- Job: the magnetic part of a spherical motor's ball. Fixed coils pull it round and tilt it. Datum: ball centre, z along the shaft.
- Poles: three rings of eight, 45° apart, at latitudes 0° and ±33°. Their faces are 18 mm square at R46, and the air gap is to be 1 mm. Each brings up to 0.43 mWb, switched several times a second.
- Bowl that carries it: a 56 mm seat below a shoulder at z = −9, and a 62 mm bore above. The bowl's wall can be slotted wherever the core must reach the surface. A cap closes it at z = 9.2.
- Hub on the axis: 33.95 mm in diameter from z = −9 to 9, with a 50 mm flange on top. A 3 mm pin at x = 21.5 reaches 6 mm down and takes 0.6 N·m.
- Its magnetic surface must run true to the ball within 0.005 mm.
- Yearly need: 5.

Poles 45° apart need a different pitch on the ball, or all would align at once and pull nowhere. Six teeth, 60° apart, give steps of 15°.

Switched flux causes eddy currents in solid iron, so the core is a stack of 0.5 mm M400-50A sheets. They are laser-cut to a star, then varnished and baked to a pack; varnish applied before the cut would burn at the edges.

Each tooth is 18 × 18 mm like the pole faces, with its tip on R45. The ring behind them runs from the 34 mm bore to R30. Two paths of 13 × 18 mm give 468 mm², more than a tooth's 324 mm².

Below the teeth, a register of 56.03 mm, 3 mm long, presses into the bowl's seat with 0.03 mm of interference. Register, tips and flanks are ground on one mandrel in the bore, which is how the 0.005 mm is reached.

A blind 2.98 mm hole, 7 mm deep, holds the pin.

The model, in CadQuery:

```python
"""Rotor core. Insulated sheets, cut, bonded to a pack and then machined as one; tips, register, shoulder and flanks are ground on one mandrel. The sheets are drawn as one body"""

from math import hypot, radians, tan
import cadquery as cq

LEAD_IN = 0.5
DOWEL_PRESS = 0.02
DRILL_POINT = 118
BALL_R = 45
TEETH = 6
TOOTH_W = 18
CORE_H = 18
ROOT_R, ROOT_FILLET, CORE_BORE = 30, 1, 34
REGISTER_D, REGISTER_L, REGISTER_PRESS, REGISTER_CHAMFER = 56, 3, 0.03, 0.3  # centres the core in the bowl
FRAME_DOWEL = (21.5, 0)
FRAME_DOWEL_D = 3
FRAME_DOWEL_DEPTH = 7


def point_depth(d):
    return d / 2 / tan(radians(DRILL_POINT / 2))


CORE_Z = CORE_H / 2


def drilled(d, depth):
    """A blind hole that runs down from z = 0 and ends in the drill's point."""
    return (
        cq.Workplane("XZ")
        .polyline([(0, 0), (d / 2, 0), (d / 2, -depth), (0, -depth - point_depth(d))])
        .close()
        .revolve(360, (0, 0), (0, 1))
    )


star = (
    cq.Workplane("XY", origin=(0, 0, -CORE_Z))
    .circle(ROOT_R)
    .extrude(CORE_H)
    .polarArray(BALL_R, 0, 360, TEETH)
    .rect(BALL_R, TOOTH_W)
    .extrude(CORE_H)
    .edges("|Z")
    .filter(lambda e: abs(hypot(e.Center().x, e.Center().y) - ROOT_R) < 0.01)
    .fillet(ROOT_FILLET)
)
ball = cq.Workplane("XY").sphere(BALL_R).rotate((0, 0, 0), (0, 0, 1), 180 / TEETH)
register = (
    cq.Workplane("XY", origin=(0, 0, -CORE_Z))
    .circle((REGISTER_D + REGISTER_PRESS) / 2)
    .extrude(-REGISTER_L)
    .edges("<Z")
    .chamfer(REGISTER_CHAMFER)
)

core = (
    star.intersect(ball)
    .union(register)
    .faces(">Z")
    .workplane(origin=(0, 0, 0))
    .hole(CORE_BORE)
    .edges("%CIRCLE")
    .filter(lambda e: abs(e.radius() - CORE_BORE / 2) < 0.01)
    .chamfer(LEAD_IN)
    .cut(drilled(FRAME_DOWEL_D - DOWEL_PRESS, FRAME_DOWEL_DEPTH).translate((*FRAME_DOWEL, CORE_Z)))
)

result = core
```
